Ten battery cells with foam between them are pressed between two end plates. Two of these parts hold each row at that length after the press lets go.

Datum is the row's middle. The plates' outer faces are 442 mm apart; each plate is 150 mm high, with outer edges rounded to 3 mm. Insulating sheets on the cells are flush with the plates' edges. The two parts sit 32 mm either side of the middle.

Neighbours:
- bolt heads of 14.2 mm, 15 mm either side of the middle, on the plates' edges
- steel beams, 1.5 mm below the row
- terminal mouldings on the plates' outer faces, from 25 to 45 mm above mid-height, each with a groove 16.4 mm wide and 1.2 mm deep for this part

The foam and the cells' swelling push the plates apart for life. That force isn't measured yet, so state what yours can carry. Sealed housing, -10 to 40 °C outside; 120,000 a year.

I chose a closed hoop of stainless strip, 16 x 1 mm, bent to 442 x 150 mm inside and butt-welded. It slides on while the row is pressed and grips as the row springs back, so it needs no buckle, for which there is no room. Stainless steel needs no coating, which the weld would burn and the fitting would scrape.

Two hoops have four legs, 4 x 16 x 1 = 64 mm². At a yield stress of about 200 N/mm² they hold 12.8 kN. Over a cell's 148 x 97 mm face that is 0.9 N/mm². The swelling pressure must be measured against this.

The 1 mm thickness leaves 0.5 mm above the beams and fits the terminal mouldings' grooves. The inner edge lies 32 - 8 = 24 mm from the middle, 1.9 mm clear of the bolt heads. The 3 mm corners follow the plates' edges. The weld sits at mid-height of an end plate, away from the grooves.

CAD program (CadQuery, mm):

```python
"""Strap. A hoop, butt-welded, that goes on while the row is pressed.

Drawn about its own middle; in place, that lies 32 mm along Z from the row's middle.
"""

import cadquery as cq

CELLS = 10
CELL_T = 40
CELL_W = 148
PAD_GAP = 1
END_LINER = 0.5
SIDE_LINER = 1
CELL_PITCH = CELL_T + PAD_GAP
STACK_L = CELLS * CELL_PITCH - PAD_GAP
END_T = 16
END_R = 3
END_X = STACK_L / 2 + END_LINER + END_T / 2
ROW_L, ROW_H = 2 * END_X + END_T, CELL_W + 2 * SIDE_LINER
STRAP_W = 16
STRAP_T = 1

row = cq.Workplane("XY").box(ROW_L, ROW_H, STRAP_W).edges("|Z").fillet(END_R)

result = (
    cq.Workplane("XY")
    .box(ROW_L + 2 * STRAP_T, ROW_H + 2 * STRAP_T, STRAP_W)
    .edges("|Z")
    .fillet(END_R + STRAP_T)
    .cut(row)
)
```
